Each of the reader's three optical heads needs a mount that holds its lens under the optics deck. Heights are from the deck's underside.

The deck is 6 mm thick, with a hole tapped M22 x 1 right through. The lens is silica, 20 mm across and 4 thick; its middle must sit 7 mm down to focus in the well. A heated plate surrounds the mount, its lower face 10 mm down, with a 28 mm opening that shifts by up to 0.3 mm as it warms.

At two heads a lamp or fibre unit screws in from above. It has an M16 x 1 nose, 5.5 mm long. The lamp's shoulder, 24 mm across, seats on the deck's top; the fibre unit's, 20 mm across, seats on the mount's own top end, which must lie level with the deck's top. Over the third stands a unit with a 15 mm beam hole. One design should serve all three. Stray reflections matter, and it runs at up to 70 °C. That makes 1,800 a year.

The mount must put lens, deck thread and lamp on one axis. Turning gives that: both threads are cut in one chucking, then the lens seat. The material is 6061-T6, black anodised against reflections.

The outside M22 x 1 thread is 4 mm long, above a 2 mm relief, so the 26 mm collar pulls up flat against the deck. The collar fixes the lens height and leaves 1 mm all round inside the heated plate's opening. Tightening alone wouldn't keep it there: screwing in the lamp or fibre unit from above turns the barrel the way that undoes it, and each quarter turn lowers the lens by 0.25 mm. The M22 thread therefore goes in with a medium-strength thread lock suited to anodised aluminium and to 70 °C. Assembly has to wait until it has cured before either unit is screwed in.

The lens goes in from below, into a 20.1 mm seat 5 mm deep, and is glued. Its ledge lies 5 mm below the deck, which puts the middle of a 4 mm lens at 7 mm. The barrel ends 10 mm down, flush with the heated plate, with the glass 1 mm inside.

The M16 x 1 thread runs from the top to the ledge, so it takes the 5.5 mm nose easily and leaves 14.9 mm open for the beam. The thinnest wall, at the relief, is 2.2 mm.

The model, in CadQuery:

```python
"""Lens barrel."""

import cadquery as cq


def rod(d, z0, z1):
    return cq.Workplane("XY", origin=(0, 0, z0)).circle(d / 2).extrude(z1 - z0)


OPTICS_T = 6
HEAT_T = 3
HEAT_GAP = 7
PORT_THREAD = 16
BARREL_THREAD = 22


def make_lens_barrel():
    return (
        rod(26, -HEAT_GAP - HEAT_T, 0)
        .union(rod(BARREL_THREAD - 1.6, 0, 2))
        .union(rod(BARREL_THREAD, 2, OPTICS_T))  # goes in with thread lock
        .cut(rod(PORT_THREAD, -HEAT_GAP - HEAT_T, OPTICS_T))
        .cut(rod(20.1, -HEAT_GAP - HEAT_T, -5))
    )


result = make_lens_barrel()
```
